Two angular contact bearings, 40 × 52 × 7 mm, carry the turning part of a rotary table, and this piece holds their outer rings in an aluminium housing that warms by up to 50 K. Heights count from the housing's lip face: the lip has a Ø57 H7 seat reaching down 9.5 mm, eight M3 threads on Ø64 and a Ø70.4 opening above. The bearings stand back to back from 3 to −4 and from −6 to −13, with the inner rings parted by a Ø44 spacer; the shaft's Ø57 head turns from 3.5 upward, and a Ø62 boss turns above 9.5. The load is 700 N with 20 N m of tilt at a mean 37 rpm, or 10 kg in balance at up to 1,700 rpm, and the runout allowed at the table's face is 15 µm. We build 1,000 a year.

A 52 mm seat in aluminium would open by 0.03 mm more than the rings over 50 K, and the fit would be lost. C45 steel grows as the rings do.

The piece is turned from tube. Both seats, both faces of the web, the pilot and the flange's underside are then ground in one holding, because their errors add up at the table's face. The seats are gauged to the measured rings, with 0 to 0.004 mm of play.

A 2 mm web parts the outer rings and takes the thrust of both. Its Ø48.5 bore clears the spacer by 2.25 mm a side. Reliefs beside the web let the rings seat squarely.

The Ø70 flange is 6 mm thick. With 3 mm screw heads on it, 0.5 mm stays free under the turning boss. Its Ø58 bore surrounds the shaft's head with 0.5 mm of gap, as a labyrinth against dust. Tilt adds only 4 × 20 / (8 × 0.064) = 156 N to the most loaded screw.

CAD program (CadQuery, mm):

```python
"""Bearing cartridge. Steel, so that the preload stays as the aluminium housing warms; its flange is bolted to the housing's lip.

Heights here count from the table's underside; the housing's lip face is at 58.5.
"""

from math import dist
import cadquery as cq

CLEARANCE = {2: 2.4, 2.5: 2.9, 3: 3.4, 4: 4.5, 5: 5.5}
GROUND_FIT = 0.02
EDGE = 0.3  # broken edges
LEAD_IN = 0.5
BEARING_OD = 52
BEARING_B = 7
BEARING_TOP = 61.5
RING_PLAY = 0.002
OUTER_SEAT_D = BEARING_OD + RING_PLAY
SPACER_L = 2
UPPER_Z = BEARING_TOP - BEARING_B
LOWER_TOP = UPPER_Z - SPACER_L
LOWER_Z = LOWER_TOP - BEARING_B
SEAT_D, CARTRIDGE_WEB_D, CARTRIDGE_RELIEF_D = 57, 48.5, 52.5  # the seat in the housing is H7
CARTRIDGE_PILOT_D = SEAT_D - GROUND_FIT
CARTRIDGE_D, CARTRIDGE_Z, CARTRIDGE_TOP = 70, 58.5, 64.5  # its flange
CARTRIDGE_CIRCLE = 64
CARTRIDGE_SCREWS = 8
CARTRIDGE_THREAD = 3
HEAD_D = 57
UNDERCUT_W = 1.5
RUNNING_GAP = 0.5
CARTRIDGE_OUTSIDE = [(CARTRIDGE_PILOT_D, LOWER_Z, LEAD_IN), (CARTRIDGE_PILOT_D, CARTRIDGE_Z), (CARTRIDGE_D, CARTRIDGE_Z, LEAD_IN), (CARTRIDGE_D, CARTRIDGE_TOP, EDGE)]
CARTRIDGE_LABYRINTH = [(HEAD_D + 2 * RUNNING_GAP, CARTRIDGE_TOP, 0.2), (HEAD_D + 2 * RUNNING_GAP, BEARING_TOP)]
CARTRIDGE_UPPER = [(OUTER_SEAT_D, BEARING_TOP, LEAD_IN), (OUTER_SEAT_D, UPPER_Z + UNDERCUT_W), (CARTRIDGE_RELIEF_D, UPPER_Z + UNDERCUT_W), (CARTRIDGE_RELIEF_D, UPPER_Z)]
CARTRIDGE_WEB = [(CARTRIDGE_WEB_D, UPPER_Z, 0.2), (CARTRIDGE_WEB_D, LOWER_TOP, 0.2)]
CARTRIDGE_LOWER = [(CARTRIDGE_RELIEF_D, LOWER_TOP), (CARTRIDGE_RELIEF_D, LOWER_TOP - UNDERCUT_W), (OUTER_SEAT_D, LOWER_TOP - UNDERCUT_W), (OUTER_SEAT_D, LOWER_Z, LEAD_IN)]


def chamfered(corners):
    """The points (radius, height) of a closed turned outline, with its chamfers cut."""
    points = [(d / 2, z) for d, z, *_ in corners]
    outline = []
    for k, (here, corner) in enumerate(zip(points, corners)):
        if len(corner) == 2:
            outline.append(here)
            continue
        for other in (points[k - 1], points[(k + 1) % len(points)]):
            outline.append(tuple(a + (b - a) * corner[2] / dist(here, other) for a, b in zip(here, other)))
    return outline


cartridge = (
    cq.Workplane("XZ")
    .polyline(chamfered(CARTRIDGE_OUTSIDE + CARTRIDGE_LABYRINTH + CARTRIDGE_UPPER + CARTRIDGE_WEB + CARTRIDGE_LOWER))
    .close()
    .revolve(360, (0, 0, 0), (0, 1, 0))
    .faces(">Z")
    .workplane(origin=(0, 0, CARTRIDGE_TOP))
    .polarArray(CARTRIDGE_CIRCLE / 2, 0, 360, CARTRIDGE_SCREWS)
    .hole(CLEARANCE[CARTRIDGE_THREAD])
)

result = cartridge
```
